- Keeps the foot of a floating ring central in a round tub, so that the ring does not tilt and jam. Six stand round the tub, 2,400 a year.
- Datum: tub axis and the underside of the tub's floor.
- Float: its foot is 382 mm across and 68 mm high, with a lower edge rounded to 6 mm. That edge travels between 188 and 403 mm above the datum.
- Tub: 6 mm HDPE. Inner radius 199 mm at a height of 215, 211 at 322, 222 at 337 and 235 at 430 mm.
- The flange that closes the tub starts at 471 mm; the float is lowered in from above before it goes on.
- Sideways forces are a few newtons, from waves. Always wet, with some oil and grit.
- Water must pass freely up and down between the guides.

The tub widens upward while the float's foot stays the same size, so the guide has to fill a gap that grows from about 5 mm to nearly 40 mm. A fin does that and leaves the water its way.

I rout it from 8 mm HDPE sheet. The tub is HDPE too, so the fin can be hot-air welded to it, and no screw pierces the wall. The back follows the tub's inner profile, step included, which also sets its height while it is welded.

The running edge stands upright at a radius of 194 mm, 3 mm outside the foot: loose enough for moulded parts and grit. It runs from 215 to 410 mm. Above that it leans back by 10 mm over the last 20 mm, to lead the float in as it is lowered. At full rise the foot's widest line, 6 mm above its lower edge, still just meets the upright part.

CAD program (build123d, mm):

```python
"""Weir guide. Its back follows the tub's wall; x is the radius, and y the height in the tub."""

import math
from build123d import *

TUB_H = 470
TUB_WALL = 6
TUB = [(0, 0), (154, 0, 10), (158, 45, 8), (176, 67, 12), (190, 180, 8), (203, 200, 12), (217, 320, 8), (228, 335, 12), (242, 437, 8), (246, 446, 12), (246, TUB_H, 8), (0, TUB_H)]
GUIDE_R = 194
GUIDE_T = 8
GUIDE_FROM = 215
GUIDE_TO = 430
GUIDE_LEAD = 10


def outline(corners, plane=Plane.XZ):
    with BuildSketch(plane) as sketch:
        Polygon(*[c[:2] for c in corners], align=None)
        for c in corners:
            if len(c) > 2:
                fillet(sketch.vertices().sort_by_distance((*c[:2], 0))[0], c[2])
    return sketch.sketch


def inside(corners, wall):
    """The outline one wall further in; an edge on the axis stays there."""
    moved = []
    for a, b, c in zip(corners[-1:] + corners[:-1], corners, corners[1:] + corners[:1]):
        u, v = (Vector(q[0] - p[0], q[1] - p[1]).normalized() for p, q in ((a, b), (b, c)))
        wall_u, wall_v = (wall if p[0] or q[0] else 0 for p, q in ((a, b), (b, c)))
        turn = u.cross(v).Z
        at = Vector(*b[:2]) + (v * wall_u - u * wall_v) / turn
        radius = b[2] - math.copysign(wall, turn) if len(b) > 2 else 0
        moved.append((at.X, at.Y, radius) if radius > 0 else (at.X, at.Y))
    return moved


with BuildPart() as guide:
    with BuildSketch():
        add(outline(inside(TUB, TUB_WALL), Plane.XY))
        add(outline([(GUIDE_R, GUIDE_FROM), (2 * GUIDE_R, GUIDE_FROM), (2 * GUIDE_R, GUIDE_TO), (GUIDE_R + GUIDE_LEAD, GUIDE_TO), (GUIDE_R, GUIDE_TO - 2 * GUIDE_LEAD)], Plane.XY), mode=Mode.INTERSECT)
    extrude(amount=GUIDE_T)

result = guide.part
```
